- Closes a service opening under a drive motor in the floor of a transfer cart.
- Opening: 350 × 170 with 15 mm corners, in a 5 mm steel floor.
- Tapped M5 holes in that floor: four, at ±185 and ±95 mm from the opening's centre.
- The hatch goes on from below. Hatch and screw heads together may hang at most 10 mm under the floor.
- Environment: grinding dust and swept-up dirt from the hall floor, some 70 mm below. Dry.
- The motor is a sealed IP65 unit and sheds its heat into its gearbox and the walls, so it needs no air through here.
- Load: its own weight and the knocks of driving.
- It is removed a few times in the cart's life, by someone lying beside the cart.
- Yearly need: 80.

Vent slots would only let dirt in, and this motor does not need them, so the hatch is a closed plate.

It is 3 mm S235, laser-cut and painted. It measures 390 × 210, which laps the opening by 20 all round. The screws sit in the middle of that lap, 10 from the hatch's edge and 10 from the opening. The corners have a radius of 10.

At 3 mm the plate weighs about 1.9 kg, which one hand can hold up while the other starts a screw. The 5.5 mm holes give some play for that. M5 × 8 button heads pass through 3 mm and fill the 5 mm floor. Hatch and heads hang less than 6 mm below the floor.

There is no seal. The flat lap keeps out swept dirt but not water, and the hall is dry.

CAD program (CadQuery, mm):

```python
"""Motor hatch."""

import cadquery as cq

HATCH = (350, 170)
HATCH_T = 3
HATCH_LAP = 20
HATCH_SCREWS = [(s * (HATCH[0] + HATCH_LAP) / 2, t * (HATCH[1] + HATCH_LAP) / 2) for s in (-1, 1) for t in (-1, 1)]
CLEAR = {4: 4.5, 5: 5.5, 6: 6.6, 8: 9, 10: 11, 12: 13.5, 16: 17.5, 24: 26}


def make_motor_hatch():
    """Closed against the floor's dirt: the motor is a sealed one, and gives its heat to the reducer and the walls."""
    return (
        cq.Workplane("XY")
        .rect(HATCH[0] + 2 * HATCH_LAP, HATCH[1] + 2 * HATCH_LAP)
        .extrude(HATCH_T)
        .edges("|Z")
        .fillet(10)
        .faces(">Z")
        .workplane(origin=(0, 0, HATCH_T))
        .pushPoints(HATCH_SCREWS)
        .hole(CLEAR[5])
    )


result = make_motor_hatch()
```
